One shaft joins the two lifting arms of a tracked robot, right across its hull, and keeps them parallel. Distances are from the robot's middle. Arm hubs with 19 mm bores sit from 206 to 233 mm on both sides, each pulled on by an M8 end screw. A slip clutch with a 20 mm bore, 50 mm long, drives the shaft at 77 mm to the left and slips at 110 N m; one arm may take all of that. Next to the clutch, at 102 to 114 mm to the left, the shaft turns in the 20 mm bearing of a stay, which takes the pull of the clutch's chain. Sealed carriers with 20 mm bearings, O-rings and lip seals stand at 116 to 149 mm on both sides, and free-running wheels turn on 20 mm seats from 160 to 204 mm. The shaft is pushed in from the right, through the left carrier's seals; the right carrier follows over its end. Outside the hull it runs in muddy water. Yearly need: 25.

The shaft has to carry 110 N m to either arm and slide through seals without cutting them. I use cold-drawn 303 stainless bar, slightly over size, sawn to 466 mm and ground to 20 mm along its length.

Both ends are 19 mm, behind 2 mm cones. The arms' keyways are cut only there, so their edges lie below the 20 mm surface when they pass a seal, and the cones open the lips. The clutch's keyway, 6 × 45 mm, is in the full diameter, but never reaches a seal when the shaft enters from the right.

Each end has two 6 × 25 mm keyways, opposite each other. With all the torque on one arm, each key bears 110 / 0.0095 / 2 = 5.8 kN on about 19 × 3 mm, or 102 MPa; a single key would see twice that. The keyed end is the weakest section in torsion: 110 N m over about 1,080 mm³ is 102 MPa of shear, before notch effects. M8 threads, 17 mm deep, take the end screws.

The model, in CadQuery:

```python
"""Flipper shaft. Cold-drawn bar. It goes in from the right, before that side's carrier, so that the clutch's keyway passes no seal"""

import cadquery as cq

SIDES = (1, -1)  # left, right
X = (1, 0, 0)
Z = (0, 0, 1)
PITCH = {2.5: 0.45, 3: 0.5, 4: 0.7, 5: 0.8, 6: 1, 8: 1.25}  # ISO coarse threads
LEAD_IN = 0.5
HULL_X = 123
TRACK_X = 182
WHEEL_W = 44.45
HUB_OUT = TRACK_X + WHEEL_W / 2
SHAFT_D = 20
SHAFT_END_D = 19
SEAL_CONE = 2
B6804 = (20, 32, 7, 23.8, 28.2)
B6004 = (20, 42, 12, 27, 35)
GASKET_GAP = 0.8
CARRIER_X = HULL_X + GASKET_GAP
CARRIER_SEAT = -1
CARRIER_BEARING_X = CARRIER_X + CARRIER_SEAT - B6804[2]
CROSS_KEY = (6, 45)
FLIPPER_KEY = (6, 25)
KEY_DEPTH = {4: 2.5, 5: 3, 6: 3.5}
FLIPPER_KEY_TURNS = (0, 180)
ANSI40 = (12.7, 7.92, 7.2, 12, 3)
STAY_SPACER = (23, 1.5)  # between the inner rings of the stay's bearing and the carrier's
STAY_X = CARRIER_BEARING_X - STAY_SPACER[1]
STAY_BEARING_X = STAY_X - B6004[2]
CLUTCH_NUT, CLUTCH_DRUM, CLUTCH_NECK, CLUTCH_NOSE = (44, 8.6), (58, 24), (46, 4), (26, 6.2)
CLUTCH_L = CLUTCH_NUT[1] + CLUTCH_DRUM[1] + CLUTCH_NECK[1] + ANSI40[2] + CLUTCH_NOSE[1]
CLUTCH_X = STAY_BEARING_X - CLUTCH_L
CROSS_KEY_X = CLUTCH_X + CLUTCH_L / 2
SHAFT_END = 233
FLIPPER_KEY_X = 219


def tapped_hole(body, face, d, depth):
    """A thread at its major diameter, and the tap drill's hole below it."""
    pitch = PITCH[d]
    core, floor = round(d - pitch, 1), depth + 2 * pitch
    return body.faces(face).workplane().cboreHole(core, d, depth, floor)


SHAFT_HALF = [(SHAFT_D / 2, HUB_OUT), (SHAFT_END_D / 2, HUB_OUT + SEAL_CONE), (SHAFT_END_D / 2, SHAFT_END - LEAD_IN), (SHAFT_END_D / 2 - LEAD_IN, SHAFT_END)]
SHAFT_LINE = [*((r, -z) for r, z in SHAFT_HALF[::-1]), *SHAFT_HALF]


def shaft_keyway(d, key, length, z):
    """A keyway's cutter on a shaft along z, from its floor toward +x."""
    floor = cq.Plane((d / 2 - KEY_DEPTH[key], 0, z), Z, X)
    return cq.Workplane(floor).slot2D(length, key).extrude(SHAFT_D / 2)


shaft = (
    cq.Workplane("XZ")
    .polyline([(0, -SHAFT_END), *SHAFT_LINE, (0, SHAFT_END)])
    .close()
    .revolve(360, (0, 0), (0, 1))
)
for side in SIDES:
    for turn in FLIPPER_KEY_TURNS:
        keyway = shaft_keyway(SHAFT_END_D, *FLIPPER_KEY, side * FLIPPER_KEY_X)
        shaft = shaft.cut(keyway.rotate((0, 0, 0), Z, turn))
shaft = shaft.cut(shaft_keyway(SHAFT_D, *CROSS_KEY, CROSS_KEY_X))
for end in (">Z", "<Z"):
    shaft = tapped_hole(shaft, end, 8, 17)

result = shaft
```
